This plate closes the outboard side of a robot's running gear and ties its axles together. Positions in mm from the centre axle, x forward, y up:

| Neighbour | x, y |
|---|---|
| Centre axle, 16 spigot | 0, 0 |
| Front axle, 16 spigot | 242, 9 |
| Drive tube, 60 | -258, 22 |
| Tie bars, M8 | -111, 35.5; 130, 49 |
| Strut bolt, M8 | 156, 74 |
| Stop pins, 8 spigots | 45.3, 12.4; -47, 1.9; 195, 9 |
| Chain-case clamps, M8 | -320.2, -54.6; -348.2, -18.1 |
| Chain jack's end, 19 x 15.9 | -190.1, 74 |
| Spare eye, 11, left empty | 202, 86 |

The chain case slides from -1 to +5 mm along a line 37.5° below rearward, and the jack's end lies with its 19 mm side along that line. The jack loads the plate with up to 9 kN along it; the strut pulls or pushes with 1.9 kN. The axles' spacing varies by a few tenths. Low mass matters. Wet and muddy; 120 a year.

Everything here lies in one plane, so the piece is a flat plate, laser cut. At 120 a year no die is worth its price. The plate is 7.94 mm thick. The jack's 9 kN on its 15.9 mm wide end then presses with 71 MPa, easy for 6061, which has a third of steel's weight.

Two axles would fight over the plate if both fitted closely. Only the centre hole is reamed, to 16 mm. The front one is a slot 16.2 wide, drawn out 0.75 mm each way toward the centre axle, so that axle sets the slope and nothing else.

The clamps get slots of 8.4 mm along the arm, which let the chain case slide but not swing. The jack's window has 0.3 mm of play in depth and 1 mm across, for scatter in plate thickness. The outline wraps round the holes with hollows between them, and four slots take out idle metal. White powder coat protects it. The reamed hole is masked, as the coat would close it by over 0.1 mm and keep the axle out, and so are the faces that the chain case and its clamps press on, where the coat would creep and let the screws slacken.

The model, in OpenSCAD:

```openscad
// Outer carrier. x forward, y up; the centre axle lies at (-108, 153), and the middle of the plate's thickness on z = 0.

$fn = 180;

T8 = 7.94;
T16 = 15.88;
RAKE = 6.5;
FLOOR_AT_ORIGIN = -11;

function polar(radius, angle, centre = [0, 0]) =
    [centre[0] + radius * cos(angle), centre[1] + radius * sin(angle)];

function over_floor(x, height) = [x, FLOOR_AT_ORIGIN + x * tan(RAKE) + height / cos(RAKE)];

function bearing_to(a, b) = atan2(b[1] - a[1], b[0] - a[0]);

CARCASS = 12;
TREAD = 12;
TRACK_PITCH = 61;
SPROCKET_TEETH = 9;
SPROCKET_R = SPROCKET_TEETH * TRACK_PITCH / (2 * PI) - CARCASS / 2;
WHEEL_R = 35;
TRACK_THICK = CARCASS + TREAD;
CENTRE_PIVOT = [-108, 153];
FRONT_PIVOT = [134, 162];
DRIVE_AXIS = [-366, 175];
AXLE_SPIGOT = 16;
PITCH_PLAY = 0.75;  // each way, in the slot that takes the second of two axles
LEG = 150;
LEG_HALF = 18;
BOGIE_DROP = 26;
LEG_SLOPE = asin((CENTRE_PIVOT[1] - over_floor(CENTRE_PIVOT[0], TRACK_THICK + WHEEL_R + BOGIE_DROP)[1]) * cos(RAKE) / LEG);
FRONT_LEG = RAKE - LEG_SLOPE;
REAR_LEG = RAKE + 180 + LEG_SLOPE;
STOP_R = 47;
STOP_D = 19;
CRANK_BUMP = 10;
STOP_ANGLE = CRANK_BUMP + asin((LEG_HALF + STOP_D / 2) / STOP_R);
STOP_PINS = [
    polar(STOP_R, FRONT_LEG + STOP_ANGLE, CENTRE_PIVOT),
    polar(STOP_R, REAR_LEG - STOP_ANGLE, CENTRE_PIVOT),
    polar(STOP_R, 180, FRONT_PIVOT)
];
CARRIER_TIES = [[-219, 188.5], [22, 202]];
STRUT_EYE = [48, 227];
SPARE_EYE = [94, 239];
CARRIER_SLOTS = [
    [[-260, 176], [-196, 168], 15],
    [[-170, 172], [-140, 169], 11],
    [[-38, 173], [0, 184], 15],
    [[48, 188], [92, 179], 14]
];
CHAIN_PITCH = 12.7;
CHAIN_TEETH = 21;
CHAIN_LINKS = 58;
ARM = (CHAIN_LINKS - CHAIN_TEETH) / 2 * CHAIN_PITCH;
ARM_ANGLE = RAKE + 180 + asin((DRIVE_AXIS[1] - over_floor(DRIVE_AXIS[0], TRACK_THICK + SPROCKET_R)[1]) * cos(RAKE) / ARM);
CLAMPS = [[96, -23], [96, 23]];
CHAIN_TAKE_UP = [-1, 5];
CHAIN_JACK = [23, 19];
CHAIN_JACK_AT = 76;
TUBE_D = 60;
eps = 1;

// An angle brought into 0 to 360.
function turn(angle) = angle - 360 * floor(angle / 360);

// Direction of the outward normal of each straight that runs from one circle to the next.
function tangents(circles) = [
    for (k = [0 : len(circles) - 1])
        let (a = circles[k], b = circles[(k + 1) % len(circles)])
            bearing_to(a, b) - acos((a[2] - b[2]) / norm([b[0] - a[0], b[1] - a[1]]))
];

// The outline of a band laid anticlockwise round circles [x, y, radius]; a negative radius is a hollow.
function wrapped(circles) =
    let (n = len(circles), normals = tangents(circles)) [
        for (k = [0 : n - 1])
            let (
                c = circles[k],
                before = normals[(k + n - 1) % n],
                after = normals[k],
                sweep = c[2] > 0 ? turn(after - before) : -turn(before - after),
                steps = max(1, ceil($fn * abs(sweep) / 360))
            )
            for (i = [0 : steps]) polar(c[2], before + sweep * i / steps, c)
    ];

module slot(a, b, width) {
    hull()
        for (p = [a, b])
            translate(p) circle(d = width);
}

// A hole that is drawn out a little along the line to another.
module long_hole(centre, toward, width) {
    angle = bearing_to(centre, toward);
    slot(polar(-PITCH_PLAY, angle, centre), polar(PITCH_PLAY, angle, centre), width);
}

module holes(points, d) {
    for (p = points)
        translate(p) circle(d = d);
}

function along_arm(point) = polar(point[1], ARM_ANGLE + 90, polar(point[0], ARM_ANGLE, DRIVE_AXIS));

// Takes the end of a jack, with room for the scatter of its plate's thickness.
module tab_hole(centre, angle, depth) {
    translate(centre) rotate(angle)
        square([depth + 0.3, T16 + 1], center = true);
}

module carrier_blank() {
    tails = [for (t = [-31, 31]) along_arm([CLAMPS[0][0] + 3, t])];
    ear = along_arm([-CHAIN_JACK_AT - CHAIN_JACK[1] / 2, 0]);
    difference() {
        polygon(wrapped([
            concat(tails[0], 14),
            concat(tails[1], 14),
            [-325, 102, -40],
            concat(CENTRE_PIVOT, 22),
            [24, 116, -40],
            concat(FRONT_PIVOT, 33),
            [130, 216, -18],
            concat(SPARE_EYE, 15),
            concat(STRUT_EYE, 15),
            [5, 250, -30],
            [-110, 285, -100],
            [-252, 227, -25],
            concat(ear, 19),
            concat(DRIVE_AXIS, 42)
        ]));
        for (s = CARRIER_SLOTS)
            slot(s[0], s[1], s[2]);
        for (c = CLAMPS)  // the chain case slides along these and cannot swing
            slot(along_arm([c[0] + CHAIN_TAKE_UP[0], c[1]]), along_arm([c[0] + CHAIN_TAKE_UP[1], c[1]]), 8.4);
        tab_hole(ear, ARM_ANGLE, CHAIN_JACK[1]);
        holes([DRIVE_AXIS], TUBE_D + 0.6);
        holes(concat(CARRIER_TIES, [STRUT_EYE]), 8.5);
        holes([SPARE_EYE], 11);
        holes(STOP_PINS, 8.2);
    }
}

// The centre axle locates it, and the front one only sets its slope.
module carrier(bore) {
    linear_extrude(height = T8, center = true)
        difference() {
            carrier_blank();
            holes([CENTRE_PIVOT], bore);
            long_hole(FRONT_PIVOT, CENTRE_PIVOT, bore + 0.2);
        }
}

carrier(AXLE_SPIGOT);
```
